- Seals a sliding piston against the bore of an air cylinder, for pressure from one side only. Four per cylinder, 12,000 a year.
- Bore: 40 mm, anodised aluminium. Its end widens at 20° to 40.87 mm.
- Groove in the piston: 34 mm across the bottom, 2.5 mm wide.
- On the pressure side the groove's rim is 36.5 mm across, and the seal is fitted over it. On the other side it is backed by a 37.8 mm land and, 0.1 mm further back, a 39.75 mm guide ring.
- The piston can run 0.125 mm off centre.
- Up to 10 bar; 1 m/s; greased once for two million double strokes.

Pressure comes from one side, so a U-cup does the work: air spreads its lips against the groove and the bore, and friction stays low when the pressure is off. The lips measure 33.4 and 40.6 mm when free. That is 0.3 mm of squeeze on each side, more than the 0.125 mm the piston can wander, and still small enough to enter the 40.87 mm mouth of the bore.

The cup is 2.3 mm high, 0.2 mm less than the groove, and its heel stands 0.15 mm clear of both walls, so only the lips rub.

I choose polyurethane of 85 Shore A for wear. It has to stretch 9% to pass the rim. It is injection moulded, with the gate on the heel. A 0.6 mm bevel beyond each sealing edge guides the lip into the bore and keeps the parting line at the tips, where a trace of flash does no harm.

CAD program (CadQuery, mm):

```python
"""Piston seal."""

import cadquery as cq

BORE = 40
CUP_GROOVE_D, CUP_GROOVE_W = 34, 2.5
LIP_PRESS, LIP_TIP, LIP_BEVEL, HEEL_PLAY, SEAL_PLAY = 0.3, 0.4, 0.6, 0.15, 0.2


def turned(points):
    """Revolves an outline of (diameter, z) points about z."""
    outline = [(d / 2, z) for d, z in points]
    return cq.Workplane("XZ").polyline(outline).close().revolve(360, (0, 0), (0, 1))


def cup(inner, outer, groove_w):
    """The outline of a U-cup as moulded: its heel at z = 0, its lips pressing on both diameters.

    Beyond each sealing edge a bevel leads the lip in, and keeps the mould's parting at the tip off the sealed face.
    """
    h, mid, root = groove_w - SEAL_PLAY, (inner + outer) / 2, (outer - inner) / 8
    return [(inner + 2 * HEEL_PLAY, 0), (inner - 2 * LIP_PRESS, h - LIP_BEVEL), (inner, h), (inner + 2 * LIP_TIP, h),
            (mid - root, h / 2), (mid + root, h / 2),
            (outer - 2 * LIP_TIP, h), (outer, h), (outer + 2 * LIP_PRESS, h - LIP_BEVEL), (outer - 2 * HEEL_PLAY, 0)]


result = turned(cup(CUP_GROOVE_D, BORE, CUP_GROOVE_W))
```
